A toy robot's arms are raised by a rack that a rotating face cam pushes up by 5.6 mm; the same stroke must lift a locking bolt. Datum is the arm pinion's axis, which crosses the upright bolt's axis; y is back, z up, in mm. The pinion has 10 teeth of module 0.8, 20 degrees, shifted by +0.3, and is 6.8 wide. The cam is of acetal and greased; its track, 3.4 wide, passes at y = -10.5, lowest at z = -28.4, and climbs at up to 17 degrees. The bolt is 4 across, with a 6.8 collar whose underside rests at z = -24. Guides stand 3.7 to each side, at y = -8.65 behind the teeth, and at y = -13 by the foot. If a child holds both arms, the pinion resists with 35 N. We build 60,000 toys a year with one rack each.

Cam, pinion and bolt lie at three distances from one axis, so the rack is an upright bar on a foot that reaches both ways. Outward the foot carries a nose of 5 mm radius that rides on the cam. Inward a finger ends 0.25 mm from the bolt and catches 1.15 mm of its collar.

The stroke passes little more than two teeth of 2.51 mm pitch; five keep the mesh full at both ends. With 35 N at its tip a tooth, 1.74 mm high, 1.86 mm thick at its root and 6.8 mm wide, bends at 35 × 1.74 / (6.8 × 1.86² / 6) = 15.5 MPa.

The nose pushes 3.6 mm outside the bar's middle. The bar is 3.3 mm thick and sees about 12 MPa, and the foot's heel runs 0.15 mm from its guide to limit tilting.

Acetal slides in the guides and is strong enough for the teeth. On the cam, which is acetal too, it would wear if dry, so it relies on the grease there. The outline is constant across the width apart from the nose, so a two-plate injection mould makes it.

CAD program (FreeCAD, mm):

```python
"""Lift rack. Raises the arms; its finger lifts the bolt by the collar.

The origin lies on the bolt's axis, 55 mm below the arm pinion's axis.
"""

import math
import FreeCAD as App
import Part
from FreeCAD import Vector

THIN_WALL = 1.5
SHOULDER_Z = 55  # height of the arm pinion's axis above the origin
GEARBOX_HALF = 14.5
COARSE_MODULE = 0.8
SHIFT = 0.3
HEX_TEETH = 10
BOLT_D = 4
HEX_PITCH_R = COARSE_MODULE * HEX_TEETH / 2
RACK_LINE = HEX_PITCH_R + SHIFT * COARSE_MODULE
CAM_R = 10.5
CAM_LOW = 26.6
RACK_HALF = 3.4
RACK_BACK = 8.5
NOSE_R = 5
FINGER_Z = 31


nose_z = CAM_LOW
first_tooth = -3
reach = BOLT_D / 2 + 0.25

pitch, root, tip = math.pi * COARSE_MODULE, -RACK_LINE - 1.25 * COARSE_MODULE, -RACK_LINE + 0.92 * COARSE_MODULE
teeth = []
for k in range(5):
    z = SHOULDER_Z + (first_tooth + k + 0.5) * pitch
    teeth += [(root, z - 0.93), (tip, z - 0.3), (tip, z + 0.3), (root, z + 0.93)]
sole, instep, heel = nose_z + 1.8, nose_z + FINGER_Z - CAM_LOW, THIN_WALL + 0.15 - GEARBOX_HALF
foot = [(-reach, sole), (-reach, instep), (root, instep)]

# outline in y and z, heights toward the robot's left
outline = [(heel, sole), *foot, *teeth, (-RACK_BACK, teeth[-1][1]), (-RACK_BACK, instep), (heel, instep)]
points = [Vector(-RACK_HALF, y, z) for y, z in outline]
rack = Part.Face(Part.makePolygon(points + points[:1])).extrude(Vector(2 * RACK_HALF, 0, 0))

# inner corner between the rack's back and the heel
corner = Vector(0, -RACK_BACK, instep)
rack = rack.makeFillet(0.8, [e for e in rack.Edges if e.CenterOfMass.distanceToPoint(corner) < 1e-4])

nose = Part.makeSphere(NOSE_R, Vector(0, -CAM_R, nose_z + NOSE_R))
nose = nose.common(Part.makeCylinder(4.4 / 2, sole + 0.5 - (nose_z - 1), Vector(0, -CAM_R, nose_z - 1)))

result = rack.fuse(nose).removeSplitter()
Part.show(result)
```
